- Stiffens the root of a cantilevered lifting arm, in the corner under the beam.
- Datum: the corner where the beam's underside meets the hub, on the arm's centre plane.
- Hub: upright steel tube, 114 mm outside, going down 122 mm from the datum.
- Beam: 120 × 100 × 5 mm rectangular steel tube, rising 6.3° away from the hub. Its own weld to the hub runs through the corner.
- Bending at the root: 3.2 kN m downwards in the overload test, repeated at slightly less in use.
- A cylinder's end swings past 190 mm out from the hub's face; stay clear of it.
- Painted indoor machine; 120 needed yearly.

The beam alone carries about 3.2 kN m / 69,900 mm³ = 46 MPa at its root, so strength isn't short. The weld at the top edge is the concern, since every lift pulls on it again; the one at the bottom edge is pressed. A plate on the centre plane lengthens the joint downwards: it shares the push at the bottom, and the longer lever lowers the pull at the top.

I choose a triangle of 12 mm S235, 98 mm down the hub and 75 mm along the beam. It ends 24 mm above the hub's lower edge and 115 mm short of the swinging cylinder. Its upper edge follows the 6.3° slope, so both edges lie close for fillet welds.

The inner corner is clipped by 6 mm to pass over the weld between beam and hub. The two tips are cut blunt, 3 mm wide, because a feather edge would burn away in welding. It is a flat laser-cut piece with no further machining.

CAD program (FreeCAD, mm):

```python
"""Beam gusset, drawn lying flat: x runs out from the hub, y runs up, and the arm's centre plane is at z = 6."""

import math
import FreeCAD as App
import Part
from FreeCAD import Vector

BEAM_RISE = 6.3
GUSSET_W = 75
GUSSET_H = 98
GUSSET_T = 12
WELD_CLIP = 6


def outline(points):
    corners = [Vector(x, y, 0) for x, y in points]
    return Part.Face(Part.makePolygon(corners + corners[:1]))


RISE = math.radians(BEAM_RISE)

slope = math.tan(RISE)
part = outline([(0, -GUSSET_H), (3, -GUSSET_H), (GUSSET_W, GUSSET_W * slope - 3), (GUSSET_W, GUSSET_W * slope),
                (WELD_CLIP, WELD_CLIP * slope), (0, -WELD_CLIP)]).extrude(Vector(0, 0, GUSSET_T))

result = part
Part.show(result)
```
